Design the left tip panel of a drone's wing. It is fixed to the outside of a tilting nacelle and swings with it. It must come off in the field, because the tilt gear is reached behind it.

Datum: the tilt axis on the nacelle's outer face; x forward, z up, mm.
- Root chord 238 with its nose at x 42; end chord 160 with its nose at x −54, 446 out. The chord line is at z −13. Section 18.5% thick, 3.5% camber.
- A 12 mm carbon tube stands out 300 from the nacelle at x −100, z −7. It may be cross-drilled.
- A 4 mm hole in the nacelle at x −160, z −9 can take a pin against twisting.
- A screw head, 10.5 across, stands 3.1 proud on the axis.
- Lift at 3.8 g: 60 N, 208 out.
- Outdoors, up to 60 °C; 12 a year.

A tapered, hollow panel with sleeves inside is natural work for sintering in PA12. The skin is 0.8 mm thick, and two 1 mm ribs stand 146 and 296 mm out.

The tube does the bending work: 60 N × 208 mm is 12.5 N m. The panel only has to hand its lift to the tube, through a sleeve at the root and one at each rib. A 4 mm pin, 60 mm behind the tube, stops it from turning.

To take it off, one undoes a single screw. It goes in from below through panel and tube, 292 mm out, in a solid column, with its head sunk in the lower surface.

The root stands 2 mm off the nacelle, because this screw holds the panel so far out. From 20 to 60 °C the nylon between root and screw grows by 290 mm × 40 K × 0.00011 = 1.3 mm, the carbon tube hardly at all. With a gap of only 0.1 mm the panel would jam: the skin would buckle, or the screw tear its column. With 2 mm, 0.7 mm stays open. The tube is cross-drilled through the panel's screw hole, with a 2 mm spacer between root and nacelle, which is then taken out. Tube and pin carry the panel without the root touching.

At the root the section flares by 5 mm over a 7 mm bead, which stiffens the root's edge and rounds the corner towards the nacelle. A 22 mm opening there clears the screw head on the tilt axis. The same opening, with holes in the ribs, lets the powder out.

The model, in CadQuery:

```python
"""Left tip. The tip panel, with the bead round its root. It slides on its tube, with its pin bonded in, and one screw from below keeps it there.

The program measures y from the aircraft's middle, so the nacelle's outer face is at y = 1054, and z from 2 below the tilt axis.
The result is moved to y = 0 at that face, then turned by 49 degrees about x, as it lies in the printer's chamber.
"""

import math
import cadquery as cq

TIP_GAP = 2  # from nacelle to root, set by a spacer while the tube is drilled: the nylon up to the screw grows by 1.3 at 60 C
PRINT_FIT = 0.3
HALF_SPAN = 1500
WING_FOIL = (0.185, 0.035)  # thickness and camber, as shares of the chord
NACELLE_Y = 1010
NACELLE_W = 88
TIP_Y, TIP_Z, TIP_WALL, TIP_BEAD = NACELLE_Y + NACELLE_W / 2, -11, 0.8, 7
TIP_ROOT, TIP_END = (42, 238), (-54, 160)  # leading edge and chord
TILT_Z = 2  # height of the tilt axis
TIP_TUBE, TIP_TUBE_AT, TIP_RIB_YS = (12, 10), (-100, -5), (1200, 1350)
TIP_PIN_AT, TIP_SCREW_Y, TIP_SCREW_Z = (-160, -7), TIP_RIB_YS[-1] - 4, -15
Y = cq.Vector(0, 1, 0)
Z = cq.Vector(0, 0, 1)


def barrel(at, way, d, length):
    return cq.Workplane(obj=cq.Solid.makeCylinder(d / 2, length, cq.Vector(*at), way))


def foil_point(u, up, chord, foil, edge=1.2):
    """A point of a NACA four-digit section at u of the chord, whose trailing edge is 2 x edge thick."""
    thick, camber = foil
    half = 5 * thick * (0.2969 * math.sqrt(u) - 0.126 * u - 0.3516 * u ** 2 + 0.2843 * u ** 3 - 0.1036 * u ** 4)
    mean = camber * (1 - ((u - 0.4) / (0.4 if u < 0.4 else 0.6)) ** 2)
    return cq.Vector(-u * chord, 0, (mean + up * half) * chord + up * edge * u)


def foil_curve(nose, chord, foil, up, wall=0.0, last=1.0, edge=1.2, count=14):
    """The upper or lower side from the nose to last of the chord, wall under the skin."""
    points = [cq.Vector(-wall, 0, 0)]
    for k in range(1, count + 1):
        u = last * (k / count) ** 2
        way = (foil_point(u + 1e-4, up, chord, foil, edge) - foil_point(u - 1e-4, up, chord, foil, edge)).normalized()
        points.append(foil_point(u, up, chord, foil, edge) + cq.Vector(-way.z, 0, way.x) * (up * wall))
    return [p + cq.Vector(*nose) for p in points]


def foil_wire(upper, lower):
    """One curve round the nose, closed by a line across the tail."""
    points = upper[::-1] + lower[1:]
    skin = cq.Edge.makeSpline(points, parameters=list(range(len(points))))
    return cq.Wire.assembleEdges([skin, cq.Edge.makeLine(points[-1], points[0])])


def tip_section(y):
    """Nose and chord of the tip panel at y."""
    f = (y - TIP_Y) / (HALF_SPAN - TIP_Y)
    x, chord = (a + (b - a) * f for a, b in zip(TIP_ROOT, TIP_END))
    return (x, y, TIP_Z), chord


def tip_foil(y, wall=0.0, last=1.0):
    nose, chord = tip_section(y)
    return foil_wire(*(foil_curve(nose, chord, WING_FOIL, up, wall, last) for up in (1, -1)))


def loft(wires):
    return cq.Workplane(obj=cq.Solid.makeLoft(wires, True))


root, (x, z) = TIP_Y + TIP_GAP, TIP_TUBE_AT

# ribs, and sleeves for the tip tube
room = loft([tip_foil(v, TIP_WALL, 0.98) for v in (root + 1.2, HALF_SPAN - 1)])
for rib in TIP_RIB_YS:
    room = room.cut(cq.Workplane("XY", origin=(-100, rib, TIP_Z)).box(400, 1, 80))
    room = room.cut(barrel((x, rib - 3, z), Y, TIP_TUBE[0] + 3, 6))
    for dx in (-36, 24):
        room = room.union(barrel((x + dx, rib - 1, z - 2), Y, 14, 2))
room = (
    room.cut(barrel((x, TIP_Y, z), Y, TIP_TUBE[0] + 4, 16))
    .cut(barrel((TIP_PIN_AT[0], TIP_Y, TIP_PIN_AT[1]), Y, 9, 12))
    .cut(barrel((x, TIP_SCREW_Y, -40), Z, 9, 80))
    .cut(barrel((x, TIP_SCREW_Y - 6, z), Y, TIP_TUBE[0] + 3, 10))
    .union(barrel((0, TIP_Y, TILT_Z), Y, 22, 4))
)

tip = (
    loft([tip_foil(root, -5), tip_foil(root + 2.4, -1.8), tip_foil(root + TIP_BEAD), tip_foil(HALF_SPAN)])
    .cut(room)
    .cut(barrel((x, TIP_Y, z), Y, TIP_TUBE[0] + PRINT_FIT, TIP_RIB_YS[-1] + 5 - TIP_Y))
    .cut(barrel((TIP_PIN_AT[0], TIP_Y, TIP_PIN_AT[1]), Y, 4 + PRINT_FIT, 10))
)
for way, d, length in ((Z * -1, 6.2, 10), (Z, 3.3, z - TIP_SCREW_Z), (Z, 2.3, 26)):
    tip = tip.cut(barrel((x, TIP_SCREW_Y, TIP_SCREW_Z), way, d, length))

result = tip.translate((0, -TIP_Y, 0)).rotate((0, 0, 0), (1, 0, 0), 49)
```
